Three cables of 6.9, 5 and 4.3 mm leave a moving drive and must be held twice each before they enter a cable carrier, so that no pull reaches the motor or sensor. The bracket is screwed flat to a saddle by two M6 screws, the second 22 mm above the first. From the first screw, the carrier's two M6 holes are 85 mm to the right, at heights of 75 and 119 mm. The cables run to the right at heights of 73, 97 and 121 mm. The motor's side is 10 mm to the left of the screws, at heights of 55 to 115 mm, and its cable grommets stand out 1.5 mm from it towards the bracket. The carriage starts and stops at every tool change, in wood dust. Six hundred brackets a year.

Everything that this bracket meets lies in one plane, so it can be a flat sheet with no bends. I laser cut it from 5 mm S235 and zinc plate it. At that thickness it stands out from two screws without a rib.

For the ties there are two columns of four upright slots, 30 and 50 mm from the screws, each slot 16 × 6 mm. They repeat every 24 mm like the cables, so an 8 mm web remains between slots exactly behind each cable. A tie goes through the slot above and the slot below and pulls the cable onto the web. The slots are wider than the sheet is thick, which suits laser cutting.

The outline is narrow at the screws and slopes out to the carrier's side. The carrier's two 6.6 mm holes sit 15 mm in from that edge. The corners have a 6 mm radius.

The part in CadQuery (millimetres):

```python
"""Cable bracket. x runs to the right and y up; the first saddle screw is at (40, 12)."""

import cadquery as cq

PLATE_CORNER = 6
BED_H = 2
BLOCK_H = 28
BLOCK_PITCH = 80
SEAT_H = 3
TIE_PLATE, TIE_PLATE_T = [(32, 4), (62, 4), (140, 75), (140, 159), (32, 159)], 5
TIE_XS, TIE_SLOT, LEAD_PITCH, CARRIER_X, CARRIER_SPAN = (70, 90), (16, 6), 24, 125, 44
CLEAR = {4: 4.5, 6: 6.6, 8: 9}
AXIS_Z = 235
BASE_Z = AXIS_Z - 120
SADDLE_Z = BASE_Z - BED_H + BLOCK_H - SEAT_H
LEAD_ZS = [AXIS_Z + LEAD_PITCH * (k - 0.5) for k in range(3)]


def pairs(xs, y):
    return [(x, side * y) for x in xs for side in (-1, 1)]


PLATE_FOOT = SADDLE_Z - AXIS_Z
TIE_PLATE_AT = [(BLOCK_PITCH / 2, 12), (BLOCK_PITCH / 2, 34)]
TIE_SLOT_AT = [(x, LEAD_PITCH * k - PLATE_FOOT) for x in TIE_XS for k in (-1, 0, 1, 2)]
CARRIER_AT = [(x, LEAD_ZS[1] - SADDLE_Z + y) for x, y in pairs([CARRIER_X], CARRIER_SPAN / 2)]  # moving end of a 25 x 57 cable carrier

bracket = (
    cq.Workplane("XY")
    .polyline(TIE_PLATE)
    .close()
    .extrude(TIE_PLATE_T)
    .edges("|Z")
    .fillet(PLATE_CORNER)
    .faces(">Z")
    .workplane(origin=(0, 0, 0))
    .pushPoints(TIE_PLATE_AT + CARRIER_AT)
    .hole(CLEAR[6])
    .faces(">Z")
    .workplane(origin=(0, 0, 0))
    .pushPoints(TIE_SLOT_AT)
    .slot2D(*TIE_SLOT, angle=90)
    .cutThruAll()
)

result = bracket
```
